- Centres tools on a robot arm's tool face to ISO 9409-1-50-4-M6. It takes the wear of tool changes and must be replaceable alone.
- Datum: the tool axis and the tool face, depths counted inwards.
- Tools enter with a spigot for a Ø31.5 H7 recess; a gripper's spigot is 4 long.
- Seat in the tool flange: Ø38.01 JS6, floor 6.3 deep.
- Beside the seat, two pockets 2.9 deep and 8.6 wide reach out to 51.6 across. Down to that depth the seat is opened to Ø38.6, and its corners with the pockets are rounded to 3.2. Each has an M2.5 thread, on Ø43, at ±90° from the tool's pin hole.
- That pin hole lies 25 ±0.01 from the axis, so the recess must keep its place.
- Nothing may stand proud of the tool face.
- Load: 2 kg of tool and cup. Splashes.
- 600 a year, plus spares.

Position matters more than strength here: 2 kg is only 20 N. The Ø38 h6 spigot and the Ø31.5 H7 bore are turned in one chucking from 6061, so they share an axis. In its seat the ring has at most 0.017 of play a side.

Two ears, 8 wide and 2.8 thick, fill the pockets and take one countersunk M2.5 screw each. The ring rests on the ears alone: its lower end stays 0.1 clear of the seat's floor, so it can't rock on two levels. Its top lies 0.1 under the tool face, so a tool always seats on the flange and not on the ring.

The spigot's wall is 3.25. A 0.4 chamfer leads the tool in, and the corners between ring and ears are rounded to 3.5 for the cutter. The ring is anodised 10 µm against wear and splashes. That adds about 0.01 to the spigot's diameter and takes as much off the bore's, so the spigot is turned 0.01 smaller and the bore 0.01 larger: h6 and H7 hold after anodising. Two screws free it when the bore is worn.

The model, in OpenSCAD:

```openscad
// Centring ring. Let into the tool face; it has the 31.5 H7 recess of ISO 9409-1, and is changed when that wears.

$fn = 192;
eps = 0.3;

LEAD = 0.4;
TOOL_PILOT = 31.5;
TOOL_RECESS = 6.3;
// the centring ring
INSERT_D = 38;
INSERT_SCREWS = 43;
INSERT_EAR = 8;
INSERT_SUNK = 0.1;
INSERT_SEAT = 2.9;
// ISO 10642: head over thread, and how far it lies under the face
FLAT_HEAD = 2.24;
SUNK = 0.15;
DRILL_POINT = 0.3;  // length of a 118 degree point over its diameter

THREAD = 2.5;
EAR_FILLET = 3.5;

function arc(centre, r, from, to, steps = 48) =
    [for (k = [0 : steps])
        let (a = from + (to - from) * k / steps)
        centre + r * [cos(a), sin(a)]];

// A countersunk hole that enters the face z = 0 from above; depth is that of the full diameter.
module countersunk(thread, depth) {
    d = thread + 0.4;
    r = d / 2;
    sink = FLAT_HEAD * thread + 2 * SUNK;
    rotate_extrude()
        polygon([
            [0, eps],
            [0, -depth - DRILL_POINT * d],
            [r, -depth],
            [r, r - sink / 2],
            [sink / 2 + eps, eps]
        ]);
}

// One ear on +y, with its root running into the ring.
module ear_outline() {
    x = INSERT_EAR / 2 + EAR_FILLET;
    reach = INSERT_D / 2 + EAR_FILLET;
    y = sqrt(reach * reach - x * x);
    root_x = x * INSERT_D / 2 / reach;
    root_y = INSERT_D / 2 - 2;
    toward_axis = 180 + atan2(y, x);
    polygon(concat(
        [[root_x, root_y]],
        arc([x, y], EAR_FILLET, toward_axis, 180),
        arc([0, INSERT_SCREWS / 2], INSERT_EAR / 2, 0, 180),
        arc([-x, y], EAR_FILLET, 0, 180 - toward_axis),
        [[-root_x, root_y]]
    ));
}

module centring_ring_section() {
    bore = TOOL_PILOT / 2;
    outer = INSERT_D / 2;
    low = INSERT_SUNK - TOOL_RECESS;
    polygon([
        [bore, low + 0.2],
        [bore + 0.2, low],
        [outer - 0.3, low],
        [outer, low + 0.3],
        [outer, -INSERT_SUNK],
        [bore + LEAD, -INSERT_SUNK],
        [bore, -INSERT_SUNK - LEAD]
    ]);
}

difference() {
    union() {
        rotate_extrude() centring_ring_section();
        for (angle = [0, 180])
            rotate([0, 0, angle])
                translate([0, 0, -INSERT_SEAT])
                    linear_extrude(height = INSERT_SEAT - INSERT_SUNK)
                        ear_outline();
    }
    for (side = [-1, 1])
        translate([0, side * INSERT_SCREWS / 2, -INSERT_SUNK])
            countersunk(THREAD, INSERT_SEAT + 0.5);
}
```
